Lower half of a water valve. Three stand in a row and pass the supply on; each feeds one nozzle.

Datum: valve axis and upper joint face.
- A rubber diaphragm, rim 26 to 34 mm across and 2.9 mm thick free, is clamped here under a flat steel cup. It opens by 1.3 mm, and three prongs guide it in an 8 mm outlet bore.
- Two opposite supply ports share an axis 13 mm in front of the mounting plate; the outlet is square to them. Valve pitch is 92 mm, with 2 mm collars between.
- Fittings: 16.8 mm spigots, 16.5 mm long, 18 mm at the shoulder. A 1.78 mm O-ring on a 14.4 mm root sits 13.5 mm in. A 1.5 mm wire clip crosses 8 mm in.
- Four M4 screws on a 39 mm square reach 8 mm down. The plate is drilled to suit, from behind.
- 8.6 bar, 43 °C: 195 N on each fitting, 810 N on the joint.
- 900 a year.

Three sockets, a seat and a chamber in one piece call for injection moulding, and 900 a year can carry the mould. PP-GF30 stands warm water and is stiff enough. The mould parts on the port axes, with a side core for each port.

The sockets decide the strength. They are 25 mm across, and the clip's slots leave an 11 mm web on each side and a ring 7 mm long at the mouth, which holds the 195 N. First mouldings need a pressure test.

The bore is 18.2 mm past the slots, then narrows to 17 mm. The O-ring, just under 18 mm across, so clears the slot edges before it is squeezed by 27%.

The 8 mm seat stands 2 mm below the joint face, in a chamber 26 mm across that a 6 mm passage feeds. A recess 2.4 mm deep holds the diaphragm's rim.

Corner bosses take M4 brass inserts from above, and tapping screws from the plate in their cored feet.

The model, in CadQuery:

```python
"""Valve base."""

from math import radians, tan
import cadquery as cq

DRAFT = 1
VALVE_W = 50
VALVE_CORNER = 5.5
VALVE_SCREWS = 39
FLANGE_T = 3
WALL = 2.5
ROOT = 0.6
PIPE_Y, PIPE_Z, PIPE_BORE, FEED_D, BASE_H = -10.5, -11, 9, 6, 24
MOUTH, SOCKET_D, SOCKET_BORE, SOCKET_L = 45, 25, 17, 17  # for size 015 O-rings
SLOT_WEB = 11  # between the clip's slots; these webs and the ring at the mouth hold the fitting against the water
ENTRY_BORE, ENTRY_L, LEAD_L = 18.2, 9.3, 1.7  # the ring passes the clip's slots unsqueezed, then a 20 degree lead-in
SEAT_BORE, SEAT_D, SEAT_Z = 8, 11, -2
CHAMBER_R, CHAMBER_Z, RECESS_R, RECESS_Z = 13, -4.6, 17.3, -2.4  # supply chamber, and recess for the diaphragm's rim
INSERT_D, INSERT_L, INSERT_BOSS, CORE_HOLE = 5.6, 8, 10.5, 3.3  # for M4 heat-set inserts and 4.2 tapping screws
CLIP_AT = 8
CLIP_GROOVE = 2


def lean(height):
    return height * tan(radians(DRAFT))


def turned(*points):
    """Revolves a half section of (r, z) points about z."""
    return cq.Workplane("XZ").polyline(points).close().revolve(360, (0, 0, 0), (0, 1, 0))


def cone(bottom_r, top_r, bottom, top=0):
    """A cone about z, between two heights."""
    return cq.Solid.makeCone(bottom_r, top_r, top - bottom, cq.Vector(0, 0, bottom))


def port(origin, outward):
    return cq.Plane(origin, xDir=(0, 0, 1), normal=outward)


PORTS = [port((MOUTH, PIPE_Y, PIPE_Z), (1, 0, 0)), port((-MOUTH, PIPE_Y, PIPE_Z), (-1, 0, 0)), port((0, MOUTH, PIPE_Z), (0, 1, 0))]
PORT_BORES = (PIPE_BORE, PIPE_BORE, SEAT_BORE)


def port_core(bore):
    """The hollow behind one port's mouth, to the middle of the base."""
    return turned((0, 0), (ENTRY_BORE / 2 + 0.3, 0), (ENTRY_BORE / 2, -0.6), (ENTRY_BORE / 2, -ENTRY_L), (SOCKET_BORE / 2, -ENTRY_L - LEAD_L),
                  (SOCKET_BORE / 2, -SOCKET_L), (bore / 2 + lean(MOUTH - SOCKET_L) / 2, -SOCKET_L), (bore / 2, -MOUTH), (0, -MOUTH))


back = VALVE_W / 2 - MOUTH
socket = turned((0, 0), (SOCKET_D / 2, 0), (SOCKET_D / 2, back + 2), (PIPE_BORE / 2 + WALL, back), (0, back))
bowl = turned((0, 0), (RECESS_R + WALL, 0), (RECESS_R + WALL, -FLANGE_T), (CHAMBER_R + 2, CHAMBER_Z - WALL), (0, CHAMBER_Z - WALL))
chamber = turned((SEAT_D / 2, CHAMBER_Z), (CHAMBER_R, CHAMBER_Z), (CHAMBER_R, RECESS_Z), (RECESS_R, RECESS_Z), (RECESS_R, 0), (0, 0),
                 (0, PIPE_Z - SEAT_BORE / 2), (SEAT_BORE / 2 - lean(SOCKET_L), PIPE_Z - SEAT_BORE / 2), (SEAT_BORE / 2, SEAT_Z), (SEAT_D / 2, SEAT_Z))
chamber = chamber.edges(
    cq.selectors.BoxSelector(
        (-CHAMBER_R - 1, -CHAMBER_R - 1, CHAMBER_Z - 0.1), (CHAMBER_R + 1, CHAMBER_R + 1, CHAMBER_Z + 0.1), boundingbox=True
    )
).fillet(ROOT)
cores = [port_core(bore).val().moved(place.location) for place, bore in zip(PORTS, PORT_BORES)]

base = cq.Workplane("XY").rect(VALVE_W, VALVE_W).extrude(-FLANGE_T).edges("|Z").fillet(VALVE_CORNER)
base = base.union(bowl)
for place, bore in zip(PORTS, PORT_BORES):
    r = bore / 2 + WALL
    pipe = (
        cq.Workplane(place)
        .workplane(offset=back)
        .moveTo(0, -r)
        .lineTo(-PIPE_Z, -r - lean(-PIPE_Z))
        .lineTo(-PIPE_Z, r + lean(-PIPE_Z))
        .lineTo(0, r)
        .threePointArc((-r, 0), (0, -r))
        .close()
        .extrude(-VALVE_W / 2)
    )
    base = base.union(pipe)
base = base.union(cq.Workplane(obj=cone(SEAT_BORE / 2 + 2, SEAT_BORE / 2 + WALL, PIPE_Z - SEAT_BORE / 2 - WALL)))

for place in PORTS:
    base = base.union(cq.Workplane(obj=socket.val().moved(place.location)))
    slots = (  # slots for the clip
        cq.Workplane(place)
        .workplane(offset=-CLIP_AT)
        .rarray(1, 2 * SLOT_WEB, 1, 2)
        .box(2 * SOCKET_D, SLOT_WEB, CLIP_GROOVE)
    )
    base = base.cut(slots)

screws = cq.Workplane("XY").rarray(VALVE_SCREWS, VALVE_SCREWS, 2, 2)
base = (
    base.union(screws.eachpoint(cone(INSERT_BOSS / 2 - lean(BASE_H), INSERT_BOSS / 2, -BASE_H)))
    .cut(screws.eachpoint(cone(INSERT_D / 2 - 0.05, INSERT_D / 2 + 0.05, -INSERT_L - 1)))
    .cut(screws.eachpoint(cone(CORE_HOLE / 2 + 0.05, CORE_HOLE / 2 - 0.1, -BASE_H, -INSERT_L - 3)))
)

base = base.cut(cq.Workplane("XY").newObject([chamber.val(), *cores]))

# from the supply into the chamber
feed = cone(FEED_D / 2 - lean(FEED_D), FEED_D / 2, PIPE_Z, CHAMBER_Z)
base = base.cut(cq.Workplane(obj=feed).translate((0, -(CHAMBER_R + SEAT_D / 2) / 2, 0)))

# coring over the pipes
coring = (
    cq.Workplane("XY")
    .moveTo(0, PIPE_Y)
    .rect(VALVE_W - 4, PIPE_BORE)
    .moveTo(0, (VALVE_W / 2 - 2) / 2)
    .rect(PIPE_BORE, VALVE_W / 2 - 2)
    .extrude(CHAMBER_Z, taper=DRAFT)
    .cut(cq.Workplane(obj=cone(RECESS_R + 1.5 + lean(-CHAMBER_Z), RECESS_R + 1.5, CHAMBER_Z)))
)
base = base.cut(coring)

result = base
```
